- It joins the closed end of a hydraulic cylinder to a fixed pin in a grapple's frame.
- Datum: the pin's axis, in the middle of the eye.
- Cylinder: a flat round cap, 108 mm across with a 2 mm chamfer, faces the pin 75 mm away. The eye is welded to it.
- Bush: 60 mm outside and 76 mm long, pressed in, with a grease groove round its middle.
- Frame: bosses on both sides, 77.6 mm apart.
- Load: 191 kN of push, 204 kN when a tine is forced back against the locked oil, and 97 kN of pull along the cylinder, which swings about 6 degrees.
- The pin must be square to the barrel.
- A grease nipple M10 × 1 has to be reached from the side that faces out of the grapple, through a 52 × 22 mm slot in a guard. With the grapple open, the slot's middle is about 21 mm from the pin's axis toward the cylinder.
- Dusty, partly sheltered. 200 a year.

The gap between the bosses suits a stock plate: 76.2 mm S355 leaves 0.7 mm each side. The mill may roll it 1.7 mm over, though, and then it would not go in. So each plate is measured, and an eye from one over 77 mm is faced on both sides to 76.2 mm when it is bored. The outline is flame cut, which copes with that thickness, and S355 welds well to the cap.

Round the pin the radius is 48 mm, which leaves 18 mm beside the 60 mm bore. In pull, 97 kN on two such strips is 35 MPa. The neck tapers to 74 mm where it meets the cap, so that only its corners reach past the cap's flat. Together with its weld it carries the greatest push, 204 kN, at 36 MPa.

With a plain, square end on the neck, the weld to the cap would be too weak. The neck's corners reach 53 mm from the barrel's axis, past the flat of the cap, so an 8 mm fillet would fit on only some 50 mm of each side. Its throat of 1130 mm² would take the pull at 86 MPa. By the usual class for a fillet's root, 36 MPa at 2 million cycles, it might crack after some 150,000 openings, or 2500 hours at one a minute, and sooner if the neck's flame-cut end didn't bear on the cap in push. So all four edges of the neck's end are bevelled, 15 mm wide on the end and at 45° to the cap, and welded full, flush with the neck's sides: 3600 mm² take the pull at 27 MPa. At the corners the weld also fills the 1 mm by which the neck overhangs the cap's chamfer. The end is milled flat and set tight against the cap for welding, so that its middle bears the push. These 44 × 46 mm would carry even the whole 204 kN at 100 MPa. With a gap there, the weld would take the 191 kN of each grip as well, a swing of 80 MPa, and might crack after some 180,000 grips.

The bore is machined only after the eye is welded on, so that it comes out square to the barrel whatever the weld does. Its edges get 1 mm chamfers to start the bush. A nipple hole, M10 × 1 and then 5 mm, enters from one side at half the thickness and meets the bush's groove.

CAD program (FreeCAD, mm):

```python
"""Eye. The origin is on the pin's axis, in one face of the plate; z runs along the pin through the thickness, y toward the cap."""

import FreeCAD as App
import Part
from FreeCAD import Vector

T76 = 76.2

M10X1_D, M10X1_CORE = 10, 9  # core: tap drill

EYE_R, EYE_NECK, EYE_NECK_W, EYE_BORE, EYE_NIPPLE = 48, 75, 74, 60, 15
BEVEL = 15  # for the weld, on all four edges of the neck's end, at 45 degrees to the cap
END_W, END_T = EYE_NECK_W - 2 * BEVEL, T76 - 2 * BEVEL  # the end's middle, milled flat and set tight against the cap for welding
WEDGE_L = 2 * EYE_NECK  # longer than the eye, so that it trims only the neck's end


def drilled(at, along, d, depth, thread_d=0, thread_depth=0):
    """The metal that a drill and its tap take out, depth to the shoulder; it begins a little outside."""
    start = at - along * 2
    cut = Part.makeCylinder(d / 2, depth + 2, start, along)
    cut = cut.fuse(Part.makeCone(d / 2, 0, 0.3 * d, at + along * depth, along))
    if thread_d:
        cut = cut.fuse(Part.makeCylinder(thread_d / 2, thread_depth + 2, start, along))
    return cut.removeSplitter()


def eye_blank():
    """The eye's outline."""
    neck = Part.makePolygon([
        Vector(EYE_R, 0, 0),
        Vector(EYE_R, 30, 0),
        Vector(EYE_NECK_W / 2, EYE_NECK, 0),
        Vector(-EYE_NECK_W / 2, EYE_NECK, 0),
        Vector(-EYE_R, 30, 0),
        Vector(-EYE_R, 0, 0),
    ])
    arc = Part.Arc(Vector(-EYE_R, 0, 0), Vector(0, -EYE_R, 0), Vector(EYE_R, 0, 0)).toShape()
    return Part.Face(Part.Wire(neck.Edges + [arc]))


eye = eye_blank().extrude(Vector(0, 0, T76))

# its flanks cut the bevels
wedge = Part.makeWedge(
    -END_W / 2 - WEDGE_L, EYE_NECK - WEDGE_L, (T76 - END_T) / 2 - WEDGE_L,
    (T76 - END_T) / 2, -END_W / 2,
    END_W / 2 + WEDGE_L, EYE_NECK, (T76 + END_T) / 2 + WEDGE_L,
    (T76 + END_T) / 2, END_W / 2,
)
eye = eye.common(wedge)

eye = eye.cut(Part.makeCylinder(EYE_BORE / 2, T76 + 2, Vector(0, 0, -1))).removeSplitter()
rims = [e for e in eye.Edges if isinstance(e.Curve, Part.Circle) and abs(e.Curve.Radius - EYE_BORE / 2) < 0.01]
eye = eye.makeChamfer(1, rims)

nipple = Vector(-EYE_R, EYE_NIPPLE, T76 / 2)
eye = eye.cut(drilled(nipple, Vector(1, 0, 0), M10X1_CORE, 12, M10X1_D, 8))
eye = eye.cut(drilled(nipple, Vector(1, 0, 0), 5, 26))

result = eye
Part.show(result)
```
